An overhead delta robot, 28 kg plus 300 N of working load, hangs from this part, in a dry hall; 150 a year. From the robot's axis, for one drive and repeated every 120°, it meets the frame's M12 bolts from above at (−322.5,−100) and (77.5,−100), a 73x58 cable frame on top at (−145,−83.5) with M5 screws on 58x32, and underneath a drive bracket with M5 threads at (−32.5,−112±35), (−45,−112±50.5), (−90,−112±50.5) and 5 mm dowels at (−33,−94), (−67.5,−163), a heat bar's M5 screws at (−156±23,−112), and a sealed cover, 110 wide about y=−112 and reaching x=−360, with M5 screws at (−342.8,−112), (−115,−73.5), (−113,−140.5). Centrally on top sits a motor ring (bore 80, spigot 88x3, four M8 threads on 115 from 20°); an earth screw M5, with a serrated washer between plate and terminal, goes underneath at (−195,−93) of the second drive, and each arm, 35 wide about x=0, swings 34° above level about an axis at y=−112, 70 below the top.

The brief asks for one flat, stiff reference for three drives and a motor. I cut it from 20 mm ground 6061 tooling plate, which arrives flat, and rout it from both sides. It weighs about 9 kg; steel would weigh 26.

Each drive gets a lobe with a tip radius of 58, which leaves 3 mm outside the cover's 55 mm half width for its seal. Between the lobes the plate is notched back to y=−120, because a raised arm passes through the plate's own level.

The M12 threads use the full 20 mm. Bracket screws go in from above, with heads sunk 5.5 mm so that nothing stands proud. The ring's M8 heads sink 8.5 mm into the underside. An 88 mm recess, 3.5 deep, centres the ring. A 38 mm window with 6 mm corners lets the cables through under each frame. Dowel holes are blind, 8.5 deep, and the dowels press in. Black anodising protects it from daily wiping. It also insulates, so the earth screw's serrated washer must bite through it to bare metal.

The part in CadQuery (millimetres):

```python
"""Base plate."""

import math
import cadquery as cq

ARM_ANGLES = (0, 120, 240)
SHOULDER_RADIUS = 112
PITCH = {3: 0.5, 4: 0.7, 5: 0.8, 6: 1.0, 8: 1.25, 12: 1.75}
CLEARANCE = {3: 3.4, 4: 4.5, 5: 5.5, 6: 6.6, 8: 9}
LEAD_IN = 0.5
PLATE_T, PLATE_EDGE, PLATE_CORNER = 20, 0.8, 10
LOBE_R = 58
LOBE_ANGLE = 26
NOTCH_FLOOR, NOTCH_END = -120, 15
MOUNT_HOLES = [(-322.5, -100), (77.5, -100)]  # M12; the frame's bolts close the three that open into the guards
CENTRE_BORE = 80
FRAME_AT = (-145, -83.5)
FRAME_SCREWS = (58, 32)
WINDOW = 38
WINDOW_R = 6
FRAME_THREAD = 11
EARTH_AT = (-195, -93)
UNDER_THREAD = 10
DOWEL_D = 5
DOWEL_DEPTH = 8.5
DOWEL_LEAD_IN = 0.3
HEAD_BORE, HEAD_DEPTH = 10, 5.5
RING_SPIGOT = 88
RING_SPIGOT_H = 3
RING_HEAD_BORE = 14
RING_HEAD_DEPTH = 8.5
RING_MOTOR_TURN = 65
RING_SCREW_PCD = 115
RING_SCREW_TURN = RING_MOTOR_TURN - 45
BRACKET_FACE = -25.5
BRACKET_SCREWS = [(side * across, -back) for side in (-1, 1) for across, back in ((35, 7), (50.5, 19.5), (50.5, 64.5))]
BRACKET_DOWELS = [(18, -7.5), (-51, -42)]
BRIDGE_AT = (-156, -SHOULDER_RADIUS)
BRIDGE_SCREWS = 46
GUARD_HALF = 55
GUARD_WALL = 2.5
GUARD_DRAFT = 3  # the walls lean in, so that they leave the forming tool
GUARD_TIP = -359.5
GUARD_SIDE_SCREW = -115
LUG_HOLE = 14
LUG_SAG = 0.2
CLEAT_AT = -113
HOOK_WEB = 10
PIN_PRESS = 0.02
SIDES = (-1, 1)


def sin(degrees):
    return math.sin(math.radians(degrees))


def cos(degrees):
    return math.cos(math.radians(degrees))


def tan(degrees):
    return math.tan(math.radians(degrees))


def swung(point, degrees):
    return point[0] * cos(degrees) - point[1] * sin(degrees), point[0] * sin(degrees) + point[1] * cos(degrees)


def thrice(points):
    return [swung(p, angle) for angle in ARM_ANGLES for p in points]


def circle_of(pcd, count, start=0):
    return [swung((pcd / 2, 0), start + 360 * k / count) for k in range(count)]


def grid_of(centre, width, height):
    return [(centre[0] + a * width / 2, centre[1] + b * height / 2) for a in SIDES for b in SIDES]


def under_plate(points):
    """Places on the bracket's top face, as the plate has them."""
    return [(BRACKET_FACE + along, across - SHOULDER_RADIUS) for across, along in points]


GUARD_INSET = GUARD_WALL / cos(GUARD_DRAFT)
LUG_PLACES = [((GUARD_TIP + GUARD_INSET + LUG_SAG, -SHOULDER_RADIUS), 180), ((GUARD_SIDE_SCREW, GUARD_HALF - GUARD_INSET - SHOULDER_RADIUS), 90)]
LUG_SCREWS = [(x - LUG_HOLE * cos(a), y - LUG_HOLE * sin(a)) for (x, y), a in LUG_PLACES]
HOOK_PLACE = (CLEAT_AT, GUARD_INSET - GUARD_HALF - SHOULDER_RADIUS)
HOOK_SCREW = (CLEAT_AT, HOOK_PLACE[1] + HOOK_WEB + LUG_HOLE)
BRIDGE_HOLES = [(side * BRIDGE_SCREWS / 2, 0) for side in SIDES]


def tap_drill_depth(thread, depth):
    return depth + 2 * PITCH[thread]


def tapped(places, thread, depth):
    return places.cboreHole(thread - PITCH[thread], thread, depth, tap_drill_depth(thread, depth))


def from_top(body, points):
    return body.faces(">Z").workplane(origin=(0, 0, 0)).pushPoints(points)


def from_below(body, points):
    """The workplane looks down, so its y runs against the plate's."""
    return body.faces("<Z").workplane(origin=(0, 0, 0)).pushPoints([(x, -y) for x, y in points])


def plate_corners():
    heel = swung((NOTCH_END, NOTCH_FLOOR), -120)
    edge = -SHOULDER_RADIUS - LOBE_R
    tip = (heel[0] - (heel[1] - edge) / tan(LOBE_ANGLE), edge)
    return thrice([tip, (BRACKET_FACE, edge), (BRACKET_FACE, NOTCH_FLOOR), (NOTCH_END, NOTCH_FLOOR)])


def at_lobe_tip(edge):
    return edge.Center().Length > 2 * SHOULDER_RADIUS


PLATE_UNDER_THREADS = thrice(LUG_SCREWS + [HOOK_SCREW] + [(BRIDGE_AT[0] + x, BRIDGE_AT[1]) for x, _ in BRIDGE_HOLES]) + [swung(EARTH_AT, ARM_ANGLES[1])]

plate = (
    cq.Workplane("XY")
    .polyline(plate_corners())
    .close()
    .extrude(-PLATE_T)
    .edges("|Z")
    .filter(lambda e: not at_lobe_tip(e))
    .fillet(PLATE_CORNER)
    .edges("|Z")
    .filter(at_lobe_tip)
    .fillet(LOBE_R)
)

window = (
    cq.Workplane("XY", origin=(*FRAME_AT, -PLATE_T / 2))
    .box(WINDOW, WINDOW, PLATE_T)
    .edges("|Z")
    .fillet(WINDOW_R)
)
for angle in ARM_ANGLES:
    plate = plate.cut(window.rotate((0, 0, 0), (0, 0, 1), angle))
plate = plate.faces("|Z").edges().chamfer(PLATE_EDGE)

# centre bore with the ring's spigot seat, and a lead-in at both ends
spigot_floor = -RING_SPIGOT_H - LEAD_IN
bore = (
    cq.Workplane("XZ")
    .polyline([
        (0, 0),
        (RING_SPIGOT / 2 + LEAD_IN, 0),
        (RING_SPIGOT / 2, -LEAD_IN),
        (RING_SPIGOT / 2, spigot_floor),
        (CENTRE_BORE / 2, spigot_floor),
        (CENTRE_BORE / 2, LEAD_IN - PLATE_T),
        (CENTRE_BORE / 2 + LEAD_IN, -PLATE_T),
        (0, -PLATE_T),
    ])
    .close()
    .revolve(360, (0, 0, 0), (0, 1, 0))
)
plate = plate.cut(bore)

plate = from_top(plate, thrice(MOUNT_HOLES)).hole(12)
plate = from_below(plate, circle_of(RING_SCREW_PCD, 4, RING_SCREW_TURN)).cboreHole(CLEARANCE[8], RING_HEAD_BORE, RING_HEAD_DEPTH)
plate = from_top(plate, thrice(under_plate(BRACKET_SCREWS))).cboreHole(CLEARANCE[5], HEAD_BORE, HEAD_DEPTH)
plate = tapped(from_top(plate, thrice(grid_of(FRAME_AT, *FRAME_SCREWS))), 5, FRAME_THREAD)
plate = from_below(plate, thrice(under_plate(BRACKET_DOWELS))).cskHole(DOWEL_D - PIN_PRESS, DOWEL_D + 2 * DOWEL_LEAD_IN, 90, DOWEL_DEPTH)
plate = tapped(from_below(plate, PLATE_UNDER_THREADS), 5, UNDER_THREAD)

result = plate
```
